Pumps are shipped with dry, open ports, and dirt that gets in would score them. Each port is a plain 12 mm hole with a 0.3 mm chamfer in a flat aluminium face, clear for at least 20 mm of depth; the closure must stay in during transport, come out by hand without tools or crumbs, and stand out no more than 7 mm. It sees no pressure, only traces of oil, and two go on every pump, which makes 40,000 a year.

Soft LDPE grips a plain hole without scratching it and springs back when pulled, so the plug is one injection moulding.

A 7 mm stem, 12 mm across, enters the port. A ring on it is 12.3 mm across, so it is squeezed by 0.15 mm all round and does the holding. The stem's tip is slimmer, to find the hole.

The stem is hollow from outside and closed at its inner end. That keeps the walls near 1.2 mm, for even cooling, and lets the ring give.

A domed cap, 24.4 mm across and about 3.2 mm high, rests its rim on the port face. It covers the chamfer, stops the plug from going in too far, and gives fingers an edge to pull. The mould parts at that rim, where the gate is too.

The part in OpenSCAD (millimetres):

```openscad
// Port plug. A hollow stem under a domed cap; the cap's rim lies on the port face, z = 0.

$fn = 96;

PLUG_D = 24.4;
PLUG_H = 3.2;
PLUG_RIM_H = 2;
PLUG_BORE = 9.6;
PLUG_STEM_D = 12;
PLUG_STEM_L = 7;
PLUG_WALL = 1.2;
PLUG_RING_D = 12.3;  // the ring that grips in the port, drawn free
PLUG_RING_Z = -2;

r = PLUG_D / 2;
stem = PLUG_STEM_D / 2;
bore = PLUG_BORE / 2;
under = PLUG_H - PLUG_WALL - 0.2;

inside_fillet = 0.5;
top_fillet = 0.8;
dome_sag = 0.3;

// corners of the section, as [radius, z]
bore_top = [bore, PLUG_H];
bore_floor = [bore - 0.15, PLUG_WALL - PLUG_STEM_L];
floor_mid = [0, PLUG_WALL - PLUG_STEM_L];
stem_top = [stem + 0.05, under];
stem_neck = [stem - 0.03, PLUG_RING_Z + 1];
rim_root = [r - PLUG_WALL - 0.1, PLUG_RIM_H - PLUG_WALL + 0.2];
rim_inner = [r - PLUG_WALL, 0];
rim_outer = [r, 0];
rim_top = [r - 0.1, PLUG_RIM_H];

function unit(v) = v / norm(v);

// points of the shorter arc about c, from p to q
function arc(c, p, q, n = 24) =
    let (
        a = atan2(p.y - c.y, p.x - c.x),
        b = atan2(q.y - c.y, q.x - c.x),
        sweep = (b - a + 540) % 360 - 180
    )
    [for (i = [0:n]) c + norm(p - c) * [cos(a + sweep * i / n), sin(a + sweep * i / n)]];

// fillet of the corner p between the straight edges to a and b
function fillet(a, p, b, rad) =
    let (
        u = unit(a - p),
        v = unit(b - p),
        half = acos(u * v) / 2,
        c = p + unit(u + v) * rad / sin(half)
    )
    arc(c, p + u * rad / tan(half), p + v * rad / tan(half));

// the dome's arc runs from rim_top to bore_top
chord = bore_top - rim_top;
dome_r = (pow(norm(chord) / 2, 2) + pow(dome_sag, 2)) / (2 * dome_sag);
dome_c = (bore_top + rim_top) / 2 - unit([chord.y, -chord.x]) * (dome_r - dome_sag);

// fillet from the wall foot-head to the dome; side = 1 if the material is at larger radius, else -1
function dome_fillet(foot, head, side, rad) =
    let (
        u = unit(head - foot),
        inward = side * [u.y, -u.x],
        start = foot + inward * rad,
        w = start - dome_c,
        t = -(w * u) + sqrt(pow(w * u, 2) - w * w + pow(dome_r - rad, 2)),
        c = start + t * u
    )
    arc(c, c - inward * rad, c + unit(c - dome_c) * rad);

rim_round = dome_fillet(rim_outer, rim_top, -1, top_fillet);
bore_round = dome_fillet(bore_floor, bore_top, 1, top_fillet);
dome = arc(dome_c, rim_round[len(rim_round) - 1], bore_round[len(bore_round) - 1]);

module section() {
    polygon(concat(
        fillet(bore_top, bore_floor, floor_mid, inside_fillet),
        [
            floor_mid,
            [0, -PLUG_STEM_L],
            [stem - 0.3, -PLUG_STEM_L],
            [stem - 0.1, PLUG_RING_Z - 1.2],
            [PLUG_RING_D / 2, PLUG_RING_Z - 0.3],
            [PLUG_RING_D / 2, PLUG_RING_Z + 0.3],
            stem_neck
        ],
        fillet(stem_neck, stem_top, rim_root, inside_fillet),
        fillet(stem_top, rim_root, rim_inner, inside_fillet),
        [rim_inner, rim_outer],
        rim_round,
        [for (i = [1:len(dome) - 2]) dome[i]],
        [for (i = [len(bore_round) - 1:-1:0]) bore_round[i]]
    ));
}

module plug() {
    rotate_extrude() section();
}

plug();
```
